Two of these keep a helium-filled gas trap shut for up to a year on the shelf, and the fitter must be able to pull them out by hand and use them again; that makes 6,000 a year. Taking the mouth of the brass tube port as zero, the port's edge is bevelled at 35 degrees a side from 8.6 mm diameter to 0.3 mm deep, followed by a 20 degree ferrule seat that must stay unmarked, narrowing to a 6.5 mm bore at 2.6 mm. A standard 7/16-20 tube nut clamps the part: 9.8 mm inside its thread, 10.5 mm deep to a floor 2.2 mm thick with a 6.5 mm hole, its rim to stay clear of a hexagon 10 mm below the mouth. Outwards there is room up to 20 mm.

The seal has to be metal, as a year behind plastic would let air in. Brass against the brass port beds well, and the shape is all diameters on one axis, so it is turned from rod in one set-up, with the cone finished in a single pass.

The cone has the bevel's 35 degrees and touches only there. Further in it shrinks faster than the 20 degree seat, down to 5.5 mm at its tip, and leaves that seat alone. With tan 35° = 0.70, above dry friction, it doesn't wedge.

The 9.3 mm head passes the nut's thread and stands 2.6 mm above the mouth. That stops the nut's rim 7.9 mm down, 2.1 mm short of the hexagon.

A 6.3 mm pilot centres the plug in the nut's hole. Beyond it a 4.8 mm stem stands out 5.5 mm, to pull by once the nut is off.

The part in OpenSCAD (millimetres):

```openscad
// Plug.

$fn = 96;

LAND_D = 8.6;  // the seat's broken edge, on which the plug seals; too steep to wedge
LAND_ANGLE = 35;
LAND_SLOPE = tan(LAND_ANGLE);
NUT_L = 12.7;
NUT_DEPTH = 10.5;
STEM_D = 4.8;
STEM_L = 5.5;
STEM_BEVEL = 0.5;
PLUG_TIP_Z = -2.2;
PLUG_HEAD_D = 9.3;
PLUG_HEAD_Z = 2.6;
PILOT_D = 6.3;
PLUG_TIP_D = LAND_D + 2 * PLUG_TIP_Z * LAND_SLOPE;
PILOT_Z = PLUG_HEAD_Z + NUT_L - NUT_DEPTH;
PLUG_HEAD = [
    [PLUG_TIP_D, PLUG_TIP_Z],
    [PLUG_HEAD_D, (PLUG_HEAD_D - LAND_D) / 2 / LAND_SLOPE],
    [PLUG_HEAD_D, PLUG_HEAD_Z]
];
PLUG_STEM = [
    [PILOT_D, PLUG_HEAD_Z],
    [PILOT_D, PILOT_Z],
    [STEM_D, PILOT_Z],
    [STEM_D, PILOT_Z + STEM_L - STEM_BEVEL],
    [STEM_D - 2 * STEM_BEVEL, PILOT_Z + STEM_L]
];

// Revolves an outline of [diameter, z] about the axis.
module turned(outline) {
    rotate_extrude()
        polygon(concat(
            [for (p = outline) [p[0] / 2, p[1]]],
            [[0, outline[len(outline) - 1][1]], [0, outline[0][1]]]
        ));
}

turned(concat(PLUG_HEAD, PLUG_STEM));
```
